Design the piece that joins the Z table of a probe positioner to the nut of its upright screw.

Datum: the table's upper end, at its front face, on the centre line.
- Table: two M2.5 threads, 5.8 mm deep, 2.25 mm behind the front and 4 mm to either side.
- Nut: 6 mm body, 6 mm long, on the screw's axis 12 mm behind the front. Its 8 × 1 mm flange pushes upward on a face 8 mm up.
- The table moves 8 mm up and 5 mm down. Going down, the part enters a fixed recess 17 mm wide, whose floor is 5.3 mm behind the front. Behind that, a fixed plate is level with the datum when the table stands 5 mm above its lowest point.
- At the top of travel the knob's hub (11 mm across) is 13.5 mm above the datum, and its rim 14.5 mm. A recess in the hub, 7.5 mm wide and 1 mm deep, takes the nut's upper end.

Loads: 200 N up through the nut, or 100 N sideways on the knob, up to 31.5 mm above the datum. Clean room. We build 400 a year.

An upside-down L suits this: a leg on the table's end and an arm reaching back over the fixed plate to the nut.

The leg has to enter the recess, which limits it both ways. At 16 mm wide it has 0.5 mm a side, and its back clears the floor by 0.45 mm. It is 5.2 mm thick, so 1.25 mm of steel remains on either side of the 2.7 mm screw holes. A sideways knock on the knob bends it most: 100 N × 31.5 mm / 70 mm³ = 45 MPa, low for C45.

The arm's underside is 8 mm up, so at the bottom of travel the nut's flange still clears the plate by 2 mm. The arm is 5 mm thick and stops 0.5 mm below the knob's hub at the top.

The screw heads need 5 mm seats, which would leave a 0.1 mm skin at the leg's front, so I open them to the front.

Seat, step and nut bore are milled in one set-up to keep the bore square to the seat. The steel is then blackened.

The part in FreeCAD (millimetres):

```python
"""Z bracket. Origin: on the screw's axis, level with the top of the Z table."""

import math
import FreeCAD as App
import Part
from FreeCAD import Vector

M2_5_BORE = 5
EDGE = 0.3
CORNER = 0.5
STAGE = 60
HALF = STAGE / 2
GAP = 0.5
RAIL_H = 6
LAND_H = 1
Z_SLIDE_HEIGHT = 15.5
Z_SLIDE_FLANGE = 5.5
Z_TABLE_H = Z_SLIDE_HEIGHT - (Z_SLIDE_FLANGE + GAP)
Z_BLOCK_SEAT_Z = RAIL_H - LAND_H
TOP_L = 73
TOP_FRONT = HALF - TOP_L
ARM_FACE_X = TOP_FRONT - Z_SLIDE_HEIGHT
Z_BUSHING_D = 6
BRACKET_SCREW_Y = 4
BRACKET_HOLE = 2.7
Z_SCREW_X = -46.5
Z_BRACKET_W, Z_BRACKET_L, Z_BRACKET_H, Z_BRACKET_R = 16, 17, 13, 5
Z_LEG_T, Z_LEG_SEAT, Z_ARM_T = 5.2, 11, 5
Z_LEG_SCREW_X = ARM_FACE_X + (Z_TABLE_H - Z_BLOCK_SEAT_Z) / 2
Z_BRACKET_FRONT = Z_LEG_SCREW_X - Z_LEG_T / 2
ROOT_R = 1
SIDES = (-1, 1)
TOL = 1e-3


def upright_edges(shape, x):
    return [e for e in shape.Edges if e.BoundBox.ZLength > 1 and abs(e.CenterOfMass.x - x) < TOL]


front = Z_BRACKET_FRONT - Z_SCREW_X
back = front + Z_BRACKET_L
leg_back = front + Z_LEG_T
arm_z = Z_BRACKET_H - Z_ARM_T
side_y = -Z_BRACKET_W / 2

# Side profile, with the root's fillet
outline = Part.makePolygon([
    Vector(leg_back + ROOT_R, side_y, arm_z),
    Vector(back, side_y, arm_z),
    Vector(back, side_y, Z_BRACKET_H),
    Vector(front, side_y, Z_BRACKET_H),
    Vector(front, side_y, 0),
    Vector(leg_back, side_y, 0),
    Vector(leg_back, side_y, arm_z - ROOT_R),
])
bend = ROOT_R * (1 - math.sqrt(0.5))
root = Part.Arc(
    Vector(leg_back, side_y, arm_z - ROOT_R),
    Vector(leg_back + bend, side_y, arm_z - bend),
    Vector(leg_back + ROOT_R, side_y, arm_z),
).toShape()
side = Part.Face(Part.Wire(outline.Edges + [root]))
bracket = side.extrude(Vector(0, Z_BRACKET_W, 0))

bracket = bracket.makeFillet(Z_BRACKET_R, upright_edges(bracket, back))
bracket = bracket.makeChamfer(CORNER, upright_edges(bracket, front))
bracket = bracket.makeChamfer(EDGE, [e for e in bracket.Edges if e.CenterOfMass.z > Z_BRACKET_H - TOL])

bracket = bracket.cut(Part.makeCylinder(Z_BUSHING_D / 2, Z_BRACKET_H))
screws = [(Z_LEG_SCREW_X - Z_SCREW_X, j * BRACKET_SCREW_Y) for j in SIDES]
for x, y in screws:
    bracket = bracket.cut(Part.makeCylinder(BRACKET_HOLE / 2, Z_BRACKET_H, Vector(x, y, 0)))

# seats for the heads, open to the front
r = M2_5_BORE / 2
for x, y in screws:
    sides = Part.makePolygon([
        Vector(x, y + r, Z_LEG_SEAT),
        Vector(x - M2_5_BORE, y + r, Z_LEG_SEAT),
        Vector(x - M2_5_BORE, y - r, Z_LEG_SEAT),
        Vector(x, y - r, Z_LEG_SEAT),
    ])
    end = Part.Arc(
        Vector(x, y - r, Z_LEG_SEAT),
        Vector(x + r, y, Z_LEG_SEAT),
        Vector(x, y + r, Z_LEG_SEAT),
    ).toShape()
    seat = Part.Face(Part.Wire(sides.Edges + [end]))
    bracket = bracket.cut(seat.extrude(Vector(0, 0, Z_BRACKET_H - Z_LEG_SEAT)))

result = bracket
Part.show(result)
```
